Hoses pull on a pump's two water fittings, and the thin tube behind them mustn't take that load. Design what holds the fittings to the pump's base. Measure out from the pump's axis and down from the base's underside.

Both fittings point outward and have 11.1 mm threads. Each has a 14 mm hexagon whose inner face is at 127 mm, and a lock nut for the thread inside that. They sit 27 and 51 mm down, 4.2 mm either side of the centre plane, the lower one on the right, seen from outside. Further in, between 108 and 120 mm, each has another 14 mm nut.

The base offers two M5 threads, 106 mm out and 18 mm either side of the centre plane, reached from below. The worst load is 100 N downward on one fitting, 176 mm out. The base runs at 80 °C, and water may drip. One per pump, 400 a year.

An angle of 3 mm stainless 304 does it: laser-cut, folded once, and safe against drips. The upright's outer face stands at 127 mm, where the hexagons seat, with an 11.5 mm hole for each thread.

The upright is 40 mm wide and 62 mm long. With 100 N on the lower fitting, the weakest place is beside the upper hole, where 28.5 mm of width is left. The lever is 50.5 mm, so the stress is 5,050 / (28.5 × 3² / 6) = 118 MPa. The yield is about 205 at room temperature but only about 175 at 80 °C. An upright 30 mm wide has only 18.5 mm left there: at 5,050 / (18.5 × 3² / 6) = 182 MPa it is some 7 MPa over and can bend for good. The wider one still needs a load test on a hot base. The tube's help and the clamped upper fitting aren't counted.

The foot turns inward and widens to 54 mm, to reach the M5 threads and keep its rounded corners outside the upright's width. At 18 mm from the centre plane the screw heads clear the inner nuts, so a key passes straight up beside them. The bend has a 3 mm inner radius, one sheet thickness, and the lower corners are rounded.

The part in FreeCAD (millimetres):

```python
"""Water bracket.

The origin is on the upright's outer face, 127 mm out from the pump's axis, level with the base's underside.
y points inward to the axis and z up. BASE_Z and WATER_ZS are heights above the pump's bottom.
"""

import math

import FreeCAD as App
import Part
from FreeCAD import Vector

CLEAR = {3: 3.4, 4: 4.5, 5: 5.5, 6: 6.6, 8: 9, 16: 17}

BASE_Z = 90
WATER_ZS = (63, 39)
LOOP_R = 70
LOOP_GAP = 20
LOOP_RUN = 21
LEG_X = LOOP_R * math.sin(math.radians(LOOP_GAP)) - LOOP_RUN * math.cos(math.radians(LOOP_GAP))
BRACKET_W, BRACKET_H, BRACKET_L, BRACKET_T, BRACKET_CORNER = 40, 62, 28, 3, 6  # holds both unions by their bulkhead threads
BRACKET_FOOT, BRACKET_BOLTS, BULKHEAD_HOLE = (54, 14), [(-18, 21), (18, 21)], 11.5
BULKHEADS = [(x, z - BASE_Z) for x, z in zip((-LEG_X, LEG_X), WATER_ZS)]


def side_point(y, z):
    return Vector(-BRACKET_W / 2, y, z)


# The bend's inner and outer arcs share one centre, at (bend, -bend)
bend = 2 * BRACKET_T
outer_mid = bend - bend * math.cos(math.radians(45))
inner_mid = bend - BRACKET_T * math.cos(math.radians(45))
top = Part.makePolygon([
    side_point(bend, 0),
    side_point(BRACKET_L, 0),
    side_point(BRACKET_L, -BRACKET_T),
    side_point(bend, -BRACKET_T),
])
inner = Part.Arc(
    side_point(bend, -BRACKET_T), side_point(inner_mid, -inner_mid), side_point(BRACKET_T, -bend)
).toShape()
leg = Part.makePolygon([
    side_point(BRACKET_T, -bend),
    side_point(BRACKET_T, -BRACKET_H),
    side_point(0, -BRACKET_H),
    side_point(0, -bend),
])
outer = Part.Arc(
    side_point(0, -bend), side_point(outer_mid, -outer_mid), side_point(bend, 0)
).toShape()
side = Part.Face(Part.Wire(top.Edges + [inner] + leg.Edges + [outer]))
part = side.extrude(Vector(BRACKET_W, 0, 0))

corners = [
    e for e in part.Edges
    if abs(e.CenterOfMass.z + BRACKET_H) < 0.01 and abs(abs(e.CenterOfMass.x) - BRACKET_W / 2) < 0.01
]
part = part.makeFillet(BRACKET_CORNER, corners)

foot = Part.makeBox(
    BRACKET_FOOT[0], BRACKET_FOOT[1], BRACKET_T,
    Vector(-BRACKET_FOOT[0] / 2, BRACKET_L - BRACKET_FOOT[1], -BRACKET_T),
)
uprights = [e for e in foot.Edges if abs(e.CenterOfMass.z + BRACKET_T / 2) < 0.01]
foot = foot.makeFillet(BRACKET_CORNER, uprights)
part = part.fuse(foot).removeSplitter()

holes = [
    Part.makeCylinder(CLEAR[5] / 2, BRACKET_T, Vector(x, y, -BRACKET_T))
    for x, y in BRACKET_BOLTS
]
holes += [
    Part.makeCylinder(BULKHEAD_HOLE / 2, BRACKET_T, Vector(x, 0, z), Vector(0, 1, 0))
    for x, z in BULKHEADS
]
result = part.cut(holes)
Part.show(result)
```
